We need the conductor that leads from the lower clip of one 10 kV fuse to that phase's earthing contact and outgoing bar.

Datum is the clip's M10 bolt, where it meets the upright end face of a post insulator. The clip is clamped in front of the conductor. The second M10 bolt is upright and stands 120 mm in front of that face. The earthing contact hangs from it, with its seat 170 below datum. The contact's foot reaches 15 forward and 65 back from the bolt, and its lips, 30.2 apart and 3 high, straddle the conductor. On the same bolt, above the conductor, lies the outgoing bar; its underside is 165 below datum. A wall bushing holds that bar, and so this end.

Current is 2.3 A, behind an 8 A fuse. Earthing knives push up into the contact by hand-worked spring. The kiosk is unheated, -45 to +40 °C. Yearly need: 150.

One bolt is level and the other upright, so the bar is an L with a single bend, and no joint is needed between clip and contact.

The neighbours set the section. A width of 30 mm fits the contact's lips, and a thickness of 5 fills the space between the contact's seat and the outgoing bar. At 2.3 A, 150 mm² is far more than the current needs.

It is round-edged 6101-T6 bar, bent the flat way, drilled and tinned. This hard alloy wants a generous bend, so the inside radius is 12.5. The level leg still stays straight for about 102 behind the contact's bolt, where the foot needs 65.

Each leg has one 11 hole for M10 and ends 15 beyond it. That also brings the bar's front end level with the front of the contact's foot. Tin keeps oxide off the bolted faces.

CAD program (build123d, mm):

```python
"""Tail bar C."""

from functools import cache
from build123d import *

BAR_W, BAR_T, EDGE_R, BAR_HOLE, BAR_END = 30, 5, 1.2, 11, 15  # bar end 30
BAR_BEND, HARD_BEND = 2.5, 3  # radius of a bar's middle line, in thicknesses: soft bar, and the hard bar of the HV bay
POLE_PITCH = 200
POLES = (-POLE_PITCH, 0, POLE_PITCH)
SEAT_Y = 450
INSULATOR_H = 130
LIVE_Y = SEAT_Y - INSULATOR_H
FUSE_BODY = 292
CAP_L = 33
FUSE_TOP_Z = 1230
FUSE_LOW_Z = FUSE_TOP_Z - FUSE_BODY - CAP_L
TAIL_Z = 737.5
TRESTLE_Y = 95
THROUGH = 4000


def drill(plane, d, spots, depth=None):
    """Holes square to the plane: through all, or to a depth along its normal."""
    with BuildSketch(plane) as holes:
        with Locations(*spots):
            Circle(d / 2)
    extrude(holes.sketch, amount=depth or THROUGH, both=not depth, mode=Mode.SUBTRACT)


def bar(plane, line, w=BAR_W, t=BAR_T, bend=BAR_BEND):
    """Round-edged bar, bent the flat way along a middle line."""
    with BuildLine(plane, mode=Mode.PRIVATE) as middle:
        FilletPolyline(*line, radius=bend * t) if len(line) > 2 else Line(*line)
    start, ahead = (plane.from_local_coords(p) for p in line[:2])
    with BuildSketch(Plane(start, x_dir=plane.z_dir, z_dir=ahead - start)) as section:
        RectangleRounded(w, t, EDGE_R)
    sweep(section.sketch, middle.wire())


TAIL_LINES = [[(-BAR_T / 2, BAR_END), (-BAR_T / 2, TAIL_Z - FUSE_LOW_Z), (y - LIVE_Y - BAR_END, TAIL_Z - FUSE_LOW_Z)] for y in POLES]


def tail_bar(phase):
    """From the lower fuse clip, over the earthing contact, to the line of its wall bushing."""
    bar(Plane.YZ, TAIL_LINES[phase], bend=HARD_BEND)
    drill(Plane.XZ, BAR_HOLE, [(0, 0)])
    drill(Plane.XY, BAR_HOLE, [(0, y - LIVE_Y) for y in sorted({POLES[phase], TRESTLE_Y, POLE_PITCH}) if y >= POLES[phase]])


@cache
def make_tail_bar_c():
    with BuildPart() as part:
        tail_bar(2)
    return part.part


result = make_tail_bar_c()
```
